- One sheet of a stator tooth. Twelve teeth make the core of an eight-pole motor; each is wound before the core is closed.
- Datum: motor axis, x along the tooth.
- Rotor: 29 mm outside, needs 0.5 mm of running gap.
- Frame: 55 mm bore, fitted hot, which must grip the closed core. A 1.5 mm pin stands 0.6 mm into the bore and sets the core's angle at the middle of one tooth; it leans 15° to that tooth's x.
- Next teeth: at 30° each side, joined by weld seams that may not touch the frame.
- Coil: 236 turns of 0.25 mm wire, over 0.2 mm film.
- End insulator: located by a 1.1 mm peg at x = 25.4.
- The stack is 42 mm long and must leave its tool in one piece.
- Field: up to 333 Hz.
- About 101 million sheets a year.

With 84 sheets to a tooth, only a progressive die will do, and every sheet has the same outline. Sheets of 0.5 mm electrical steel keep eddy currents down at 333 Hz.

Since the tooth is wound in the open, its 6.4 mm shoe can come within 1.4 mm of the next one. The tooth is 4.2 mm wide and the yoke 3.3 mm deep; the rest of the slot is left to copper. Slot corners of 0.7 mm suit folded film.

One flank has a tongue of 0.5 mm radius and the other a groove 0.05 mm larger, so identical teeth find each other. Grooves 0.3 mm deep at the joints sink the weld seams. The outside is 55.09 mm, which gives the frame 0.09 mm to grip. A notch in the back takes the pin. Three dimples, 0.25 mm high, lock each sheet to the next. On all sheets, they would also lock each finished stack to the next one in the die. So one sheet in 84, the end sheet on the side to which the dimples point, has 1 mm holes right through in their place. The dimples of the sheet before it grip in these holes and end 0.25 mm below its outer face, so nothing reaches into the next stack. The die needs punches for the holes that work only on every 84th sheet. The program builds both sheets, and its result is the one with dimples. The 1.2 mm peg hole runs through all sheets, though only the end ones need it.

The model, in build123d:

```python
"""Tooth lamination."""

import math
from build123d import *

BORE = 55
TEETH = 12
TOOTH_PITCH = 360 / TEETH
SHEET = 0.5
STATOR_D, STATOR_BORE = BORE + 0.09, 30  # the frame is shrunk on and keeps half this grip at 100 C
TOOTH_WIDE, SHOE_X, SHOE_WIDE, YOKE_X, SLOT_ROUND = 4.2, 15.9, 6.4, 24.2, 0.7
TONGUE_AT, TONGUE_R, TONGUE_PLAY, PEG_X, PEG_D = 26.1, 0.5, 0.05, 25.4, 1.2
WELD_R, WELD_DEEP, BACK_WIDE, BACK_DEEP = 1.2, 0.3, 1.9, 0.9  # grooves for the seams and for the guide pin
DIMPLES, DIMPLE_D, DIMPLE_HIGH = [(19.5, 0), (25.75, 3.8), (25.75, -3.8)], 1, 0.25  # they lock each sheet to the next
UP = (Align.CENTER, Align.CENTER, Align.MIN)


def tan(degrees):
    return math.tan(math.radians(degrees))


def polar(r, degrees):
    return r * math.cos(math.radians(degrees)), r * math.sin(math.radians(degrees))


def tooth_outline():
    """One twelfth of the core, with a tongue on one flank and a groove on the other. The seams lie sunk under the shrink seat."""
    half, outer, bore = TOOTH_PITCH / 2, STATOR_D / 2, STATOR_BORE / 2
    side = [(YOKE_X, YOKE_X * tan(half)), (YOKE_X, TOOTH_WIDE / 2), (SHOE_X, TOOTH_WIDE / 2), (SHOE_X, SHOE_WIDE / 2),
            (math.sqrt(bore**2 - (SHOE_WIDE / 2) ** 2), SHOE_WIDE / 2)]
    other = [(x, -y) for x, y in side]
    with BuildSketch() as tooth:
        with BuildLine():
            CenterArc((0, 0), outer, -half, TOOTH_PITCH)
            Polyline(polar(outer, half), *side)
            ThreePointArc(side[-1], (bore, 0), other[-1])
            Polyline(*other[::-1], polar(outer, -half))
        make_face()
        fillet([v for v in tooth.vertices() if abs(abs(v.Y) - TOOTH_WIDE / 2) < 0.01], SLOT_ROUND)
        with Locations(polar(TONGUE_AT, half)):
            Circle(TONGUE_R)
        with Locations(polar(TONGUE_AT, -half)):
            Circle(TONGUE_R + TONGUE_PLAY, mode=Mode.SUBTRACT)
        with Locations(*[polar(outer + WELD_R - WELD_DEEP, a) for a in (half, -half)]):
            Circle(WELD_R, mode=Mode.SUBTRACT)
        with Locations((outer, 0)):
            RectangleRounded(2 * BACK_DEEP, BACK_WIDE, 0.25, mode=Mode.SUBTRACT)
    return tooth.sketch


def make_tooth_lamination(end=False):
    """The end sheet, one in 84, has holes in place of the dimples, so that finished stacks come apart in the die."""
    with BuildPart() as sheet:
        extrude(tooth_outline(), SHEET, dir=(0, 0, 1))
        with Locations((PEG_X, 0)):
            Hole(PEG_D / 2)
        with Locations(*DIMPLES):
            if end:
                Hole(DIMPLE_D / 2)
            else:
                Cylinder(DIMPLE_D / 2, SHEET + DIMPLE_HIGH, align=UP)
                Cylinder(DIMPLE_D / 2, DIMPLE_HIGH, align=UP, mode=Mode.SUBTRACT)
    return sheet.part


end_sheet = make_tooth_lamination(end=True)  # the last at +z, where the dimples point
result = make_tooth_lamination()  # the other 83
```
